- Protects a spinning lidar on top of a floor-cleaning robot from splash and fingers, and lets its infrared beam through all round.
- Datum: the lidar's axis, with z = 0 on the floor of the turret's cup.
- Beam: horizontal at z = 32, through apertures 12 mm high. The spinning head is 66 mm across.
- A ring on the cup's floor, 113.6 mm in outer diameter and 20 mm high, locates the part from inside.
- Four posts stand round it, with their inner faces on a 121 mm circle. They carry a snap-on cap whose underside is at z = 53.5.
- The lidar must be reachable for service once the cap is off.
- No load but wiping and light knocks.
- 1,500 pieces a year.

The beam must meet the same wall in every direction, so the window is a plain round tube with no seam or draft. Dark acrylic that passes infrared hides the lidar and can be had as tube. Sawing it to length needs no mould, and a moulded ring would have draft and a gate mark in the beam's way.

The tube is 120 mm outside and 114 mm inside. That leaves 0.2 mm to the locating ring and 0.5 mm to the posts. Extruded acrylic tube of this size can stray by half a millimetre or more across, which is more than the 0.4 mm of play over the ring. So it is ordered with a bore of at least 113.8 mm and an outside of at most 120.8 mm, and each length is gauged before it is sawn. The 3 mm wall is stiff enough for wiping.

It is 53 mm long, 0.5 mm less than the room under the cap, so the cap can snap home without squeezing it. It only rests in place: with the cap off, it lifts out.

The model, in build123d:

```python
"""Lidar window. Heights count from the ground under the robot: the floor of the turret's cup, the brief's z = 0, is at z = 626 here."""

import math
from build123d import *

MOULD_WALL = 2.5
TURRET_Z = 682
LIDAR_Z = 626
ADD = Mode.ADD
Z = Vector(0, 0, 1)


def grown(corners, by, closed=True):
    """Corners (u, v, radius) of an outline moved outward, or of an open line moved to its left."""
    points, moved = [Vector(c[0], c[1]) for c in corners], []
    hand = -1 if closed and sum(a.cross(b).Z for a, b in zip(points, points[1:] + points[:1])) > 0 else 1
    for k, (point, corner) in enumerate(zip(points, corners)):
        before, after = (point - points[k - 1]).normalized(), (points[(k + 1) % len(points)] - point).normalized()
        if not closed:
            before, after = (after, after) if k == 0 else (before, before) if k == len(points) - 1 else (before, after)
        shift = Z.cross(before + after) * (hand * by / (1 + before.dot(after)))
        radius = corner[2] if len(corner) > 2 else 0
        moved.append((point.X + shift.X, point.Y + shift.Y, radius and max(radius - hand * by * math.copysign(1, before.cross(after).Z), 0.5)))
    return moved


def outline(corners, plane=Plane.XY, grow=0, closed=True):
    """A wire through corners (u, v, radius), rounded where a radius is given."""
    corners = grown(corners, grow, closed)
    points, turns, edges = [Vector(c[0], c[1]) for c in corners], [], []
    for k, (point, (_, _, radius)) in enumerate(zip(points, corners)):
        back, on = (points[k - 1] - point).normalized(), (points[(k + 1) % len(points)] - point).normalized()
        half = math.radians(back.get_angle(on)) / 2
        reach = radius / math.tan(half)
        turns.append([point + back * reach, point + (back + on).normalized() * (radius / math.sin(half) - radius), point + on * reach] if reach > 1e-6 else [point])
    for turn, following in zip(turns, turns[1:] + turns[:1] * closed + [None] * (not closed)):
        if len(turn) == 3:
            edges.append(Edge.make_three_point_arc(*turn))
        if following and (following[0] - turn[-1]).length > 1e-5:
            edges.append(Edge.make_line(turn[-1], following[0]))
    return Wire(edges).moved(plane.location)


def oblong(u0, u1, v0, v1, r=0):
    return [(u0, v0, r), (u1, v0, r), (u1, v1, r), (u0, v1, r)]


def chamfered(profile):
    """The corners of a profile, each chamfer as two."""
    corners = []
    for before, corner, after in zip(profile[-1:] + profile, profile, profile[1:] + profile[:1]):
        point, size = Vector(corner[:2]), -corner[2] if len(corner) > 2 else 0
        corners += [tuple(point + (Vector(other[:2]) - point).normalized() * size)[:2] for other in (before, after)] if size > 0 else [corner]
    return corners


def turned(profile, at=(0, 0), mode=ADD):
    """Revolves corners (radius, z, rounding) about an upright axis."""
    revolve(Face(outline(chamfered(profile), Plane.XZ)).moved(Pos(*at)), Axis((*at, 0), Z), mode=mode)


outer = 120
bore = 114
z0 = LIDAR_Z
z1 = TURRET_Z - MOULD_WALL - 0.5

with BuildPart() as ring:
    turned(oblong(bore / 2, outer / 2, z0, z1))

result = ring.part
```
